Design the plate that holds the motor of a linear axis in line with its screw; 1,200 are needed each year.

Positions are from the table (z = 0), the centreline (y = 0) and the bed's end (x = 0, outward).
- Bed end: 80 x 20, with M6 threads 19 deep at z = 10, y = ±10 and ±30.
- Two 12 h6 guide shafts stick out 7 mm at z = 40, y = ±28.5. They should locate the plate without stopping it from seating.
- NEMA 23 motor at z = 40: 56.4 square, pilot 38.1 x 1.6, flange 5 thick, holes for M4 x 12 on a 47.14 square. Its 30 mm shaft must reach to 18.5 mm inside the bed's end, to fill its jaw of the rigid clamp coupling on the screw. The coupling centres the motor before the motor's screws are tightened.
- Alternatively a NEMA 17 motor: 42 square, pilot 22 x 2, M3 threads on a 31 square.

It carries a 1.05 kg motor and 1.9 N m. Keep below z = 68.2, the large motor's top, and clear of the table.

The shaft's reach limits the thickness to 30 − 18.5 = 11.5 mm; 10 mm is used. Torque and weight are small, so milled 6061-T6 is ample. It is tumbled and black anodised.

Both motors share one outer face. A 42.5 mm square recess for the small flange is only 0.5 deep, so the large motor's 1.6 mm pilot still enters its own 38.2 mm recess by 1.1. The small motor's pilot enters the 22 mm bore by only 0.5, which is the price of sharing. Its M3 screws come from the inner face, with heads sunk 3.5.

The large motor's four M4 threads run through the plate. The upper pair lies at z = 63.6, so the plate ends at 67.

The M6 heads sink 6.5 mm, because the motor partly covers them. Shaft bores of 12.02 mm, 8 deep, locate the plate and leave 1 mm at the shafts' ends, so that it seats on the bed.

CAD program (build123d, mm):

```python
"""Motor plate. Its inner face lies at x = 0; the outer face takes a NEMA 23 or a NEMA 17 motor."""

from build123d import *

WIDTH = 80
BASE_H = 20
AXIS_Z = 40  # screw and shafts lie in one plane
PLATE_T = 10
SHAFT_Y = 28.5  # the guide shafts' distance from the centreline
CORNER_R = 0.8  # outline corners of the milled pieces
EDGE = 0.4  # broken edges
LEAD_IN = 0.4  # mouths of seats and threads
M3 = 3
M4 = 4
M5 = 5
M6 = 6
CLEAR = {M3: 3.4, M4: 4.5, M5: 5.5, M6: 6.6}
SINK = {M3: 6, M6: 11}
CELL = 20
CELL_YS = [(k - 1.5) * CELL for k in range(4)]
SHAFT_D = 12
SHAFT_PLAY = 0.02
SHAFT_SEAT_D = SHAFT_D + SHAFT_PLAY  # F7, since the shafting is used as sold
SHAFT_SEAT = 8  # depth of the blind bores in the plates
PLATE_LIFT = 0.3  # so that the base alone bears on the table
PLATE_SCREW_SINK = 6.5
MOTOR_PLATE_H = 67
MOTOR_BORE_D = 22  # pilot of a NEMA 17 motor
NEMA17_PITCH = 31
NEMA17_RECESS = 42.5
NEMA17_RECESS_R = 3.5
NEMA17_RECESS_DEEP = 0.5  # shallow, so that the low pilot of a NEMA 23 motor reaches its own recess
NEMA17_SINK = 3.5
NEMA23_PITCH = 47.14
NEMA23_RECESS_D = 38.2  # locates the pilot within 0.05; the clamped coupling sets the rest
NEMA23_RECESS_DEEP = 2
HIGH = (Align.CENTER, Align.CENTER, Align.MAX)


def square_pattern(pitch, z=0):
    return [(a * pitch / 2, z + b * pitch / 2) for a, b in ((-1, -1), (1, -1), (1, 1), (-1, 1))]


def on_x_face(x, way, places):
    """Places (y, z) on the face at x that looks along +x (way = 1) or -x (way = -1)."""
    return Locations(*[Plane((x, y, z), z_dir=(way, 0, 0)) for y, z in places])


def seat(d, depth, lead_in=LEAD_IN):
    """A flat-bottomed bore with a lead-in."""
    Hole(d / 2, depth)
    Cone(d / 2, d / 2 + lead_in, lead_in, align=HIGH, mode=Mode.SUBTRACT)


def slab(thickness, bottom, top):
    """A plate across the axis, from x = 0, with its edges broken."""
    with BuildPart(mode=Mode.PRIVATE) as plate:
        with BuildSketch(Plane.YZ):
            with Locations((0, (bottom + top) / 2)):
                RectangleRounded(WIDTH, top - bottom, CORNER_R)
        extrude(amount=thickness)
        levels = plate.edges().group_by(Axis.X)
        chamfer(levels[0] + levels[-1], EDGE)
    return plate.part


with BuildPart() as plate:
    add(slab(PLATE_T, PLATE_LIFT, MOTOR_PLATE_H))
    with BuildSketch(Plane.YZ.offset(PLATE_T)):
        with Locations((0, AXIS_Z)):
            RectangleRounded(NEMA17_RECESS, NEMA17_RECESS, NEMA17_RECESS_R)
    extrude(amount=-NEMA17_RECESS_DEEP, mode=Mode.SUBTRACT)
    with on_x_face(PLATE_T, 1, [(0, AXIS_Z)]):
        Hole(NEMA23_RECESS_D / 2, NEMA23_RECESS_DEEP)
    with on_x_face(PLATE_T, 1, square_pattern(NEMA23_PITCH, AXIS_Z)):
        seat(M4, PLATE_T)
    with on_x_face(PLATE_T, 1, [(y, BASE_H / 2) for y in CELL_YS]):
        CounterBoreHole(CLEAR[M6] / 2, SINK[M6] / 2, PLATE_SCREW_SINK)
    with on_x_face(0, -1, [(0, AXIS_Z)]):
        seat(MOTOR_BORE_D, PLATE_T)
    with on_x_face(0, -1, square_pattern(NEMA17_PITCH, AXIS_Z)):
        CounterBoreHole(CLEAR[M3] / 2, SINK[M3] / 2, NEMA17_SINK)
    with on_x_face(0, -1, [(-SHAFT_Y, AXIS_Z), (SHAFT_Y, AXIS_Z)]):
        seat(SHAFT_SEAT_D, SHAFT_SEAT)

result = plate.part
```
